A robot's plastic skirt must be steadied sideways at mid height, yet come on and off vertically. Three small brackets on its inside do that, 600 a year.

Take the pin's axis on the deck's top face as the datum. The pin is the head of an M4 cap screw, 7 mm in diameter and 4 mm high, standing on a flat aluminium deck. The skirt is ABS. Its inner face is 22.8 mm outward of the pin at 7 mm above the deck; from there it leans 11 degrees back toward the pin as it rises, and it is curved to a radius of about 211 mm. The bracket stays on the skirt and must leave no mark outside.

Allow for a person who pushes the skirt with 60 N at one bracket. Inward of the pin the deck is free for 15 mm.

No screw may show, so the bracket is bonded to the skirt and simply drops over the pin. A strip of 3.04 mm S235, 22 mm wide, is cut by laser and bent once. The bend is 101 degrees, so the upright flange follows the skirt's lean.

The hole is 7.5 mm, a quarter millimetre of play round the screw head. The head is 4 mm high and stands through the sheet, so the bracket can't slip off sideways. The foot runs on 10 mm behind the pin, which leaves over 6 mm of metal beyond the hole.

The flange has a flat of 26 x 22 mm, or 572 mm², for the adhesive; 60 N is 0.1 N/mm² there. The same push acts about 20 mm above the deck and bends the foot with 1,200 N mm. Over a section modulus of 22 x 3.04² / 6 = 34 mm³ that is 35 N/mm². Zinc plating keeps it from rusting.

The model, in build123d:

```python
"""Upper lug. It drops over the head of a cap screw in the top deck."""

import functools
import math
from build123d import *

WALL = 3
FRONT_WALL = 3.5
SKIRT = [(249, 0), (253, 60), (254, 130), (248, 250), (233, 400), (211, 530), (181, 660), (142, 800), (118, 880), (106, 925), (99, 970), (96, 1020)]
LAP = 0.6  # the sides lift off for service: they lap the front panel and the waistband with this play, and meet in a seam at the back
PANEL = WALL + LAP
SHEET = 3.04
PLATE = 4.76
BASE_Z = 70
BASE_T = 6.35
LOW_PILLAR = 100
HIGH_PILLAR = 300
BASE_TOP = BASE_Z + BASE_T
DECK_Z = BASE_TOP + LOW_PILLAR
DECK_TOP = DECK_Z + PLATE
TOP_DECK_Z = DECK_TOP + HIGH_PILLAR
TOP_DECK_TOP = TOP_DECK_Z + PLATE
LUG_W = 22
LUG_H = 26
LUG_IN = 10
PIN_HOLE = 7.5
UPPER_LUG = (188, TOP_DECK_TOP, 101)
BACK = Vector(0, 1, 0)
UP = Vector(0, 0, 1)


@functools.cache
def skirt_line(under):
    """The skirt's profile in the XZ plane, so far below the skin of its sides."""
    skin = Edge.make_spline([Vector(r, 0, z) for r, z in SKIRT])
    return Edge.make_spline([skin @ (k / 24) + (skin % (k / 24)).cross(BACK) * under for k in range(25)])


def on_skirt(z, under, turn=0.0, x=None):
    """A plane on the skirt at that height, facing outward; turned so many degrees from the front toward the left, or at x on the back."""
    line, low, high = skirt_line(under), 0.0, 1.0
    for _ in range(24):
        low, high = ((low + high) / 2, high) if (line @ ((low + high) / 2)).Z < z else (low, (low + high) / 2)
    point, up = line @ low, line % low
    angle = turn - 90 if x is None else math.degrees(math.acos(x / point.X))
    return Plane(point.rotate(Axis.Z, angle), x_dir=BACK.rotate(Axis.Z, angle), z_dir=BACK.cross(up).rotate(Axis.Z, angle))


def strip(t, *moves):
    """The section of a bent sheet. It starts at the origin along +u with its thickness above; a move is a flat's length, or (degrees, inside radius) for a bend, upward if positive."""
    here, way, low, high = Vector(), Vector(1, 0), [], []
    for move in moves:
        up = UP.cross(way)
        if isinstance(move, tuple):
            axis = Axis(here + up * (t + move[1] if move[0] > 0 else -move[1]), UP)
            low.append(Edge.make_three_point_arc(*((here - axis.position).rotate(Axis.Z, move[0] * f) + axis.position for f in (0, 0.5, 1))))
            high.append(Edge.make_three_point_arc(*((here + up * t - axis.position).rotate(Axis.Z, move[0] * f) + axis.position for f in (0, 0.5, 1))))
            way = way.rotate(Axis.Z, move[0])
        else:
            low.append(Edge.make_line(here, here + way * move))
            high.append(Edge.make_line(here + up * t, here + up * t + way * move))
        here = low[-1] @ 1
    return Face(Wire([*low, Edge.make_line(here, high[-1] @ 1), *high, Edge.make_line((0, t), (0, 0))]))


def drill(places, d):
    """Holes along z through all that is there."""
    with Locations(*places):
        Cylinder(d / 2, 2000, mode=Mode.SUBTRACT)


def lug_moves(lug):
    """From the inner end of a lug's foot to the top of the flange that lies against the skirt."""
    radius, z, angle = lug
    rise, reach = SHEET * 2 * (1 - math.cos(math.radians(angle))), SHEET * 2 * math.sin(math.radians(angle))
    wall = -on_skirt(z + rise, PANEL + FRONT_WALL + 0.1).origin.Y
    return [math.sqrt(wall ** 2 - (LUG_W / 2) ** 2) - radius + LUG_IN - reach, (angle, SHEET), LUG_H]


lug = UPPER_LUG
hole = PIN_HOLE

with BuildPart() as p:
    extrude(Plane.XZ * Pos(-LUG_IN, 0) * strip(SHEET, *lug_moves(lug)), LUG_W / 2, both=True)
    drill([(0, 0)], hole)

result = p.part
```
